Where two links of a robot's wrist meet, a ring of screws lies in a shallow channel that has to be covered and sealed.

- The channel's floor is 73 mm across and 7.4 mm wide. Datum: its middle plane.
- Its two side faces are flat; the lower one ends at 75 mm diameter.
- In three of five places one side face turns against the other at up to 180°/s, and is then smooth plastic.
- The cover goes on after the screws are tight, over a barrel 77 mm across, and must come off again for service without tools.
- Once fitted it may be at most 80 mm across.
- Splashing water, dust, traces of grease; IP54.
- 30,000 a year.

A closed band that stretches needs no joint and no fastener, so this is moulded in NBR, which stands grease. Its bore is 71.4 mm. Passing the 77 mm barrel stretches it by 8%, and on the 73 mm floor it stays about 2% tight. Being closed, it must be slipped onto the barrel before the two links are joined. It waits there while the screws are tightened, and is then rolled into the channel; for service it is rolled back the same way.

The body is 7.0 mm wide, so it runs clear of both side faces. Sealing is left to one thin lip on each side. Over the lips the ring measures 8.3 mm, and the 7.4 mm channel squeezes each by 0.45 mm. Only a narrow lip rubs where a link turns.

The lips move outward with the bore when the ring is stretched on. They are moulded at radius 36.0 to 36.4 so that they end up at 36.8 to 37.2, still inside the side face's edge at 37.5. The outer edges are rounded by 0.6 mm.

The model, in CadQuery:

```python
"""Small flat ring."""

import cadquery as cq

SMALL_R = 38.5
RING_STRETCH, RING_PLAY, RING_SQUEEZE = 0.8, 0.2, 0.45  # a flat ring: on its radius, beside its body, and on each of its two lips
LIP_R = 36.5
LIP = 7.2


def flat_ring(outer, side, lip_outline):
    """A band with a sealing lip on each side; the lip's outline runs from the bore outward."""
    upper = [*lip_outline, (outer, side)]
    return (
        cq.Workplane("XZ")
        .polyline([*upper, *[(r, -z) for r, z in upper[::-1]]])
        .close()
        .revolve(360, (0, 0, 0), (0, 1, 0))
        .edges("%CIRCLE")
        .edges(cq.selectors.RadiusNthSelector(-1))
        .fillet(0.6)
    )


def make_small_flat_ring():
    bore, side, tip = LIP_R - RING_STRETCH, (LIP - RING_PLAY) / 2, (LIP + RING_PLAY) / 2 + RING_SQUEEZE  # its lips go out with the bore as it is stretched on
    return flat_ring(SMALL_R, side, [(bore, side), (bore + 0.3, tip), (bore + 0.7, tip), (bore + 1, side)])


result = make_small_flat_ring()
```
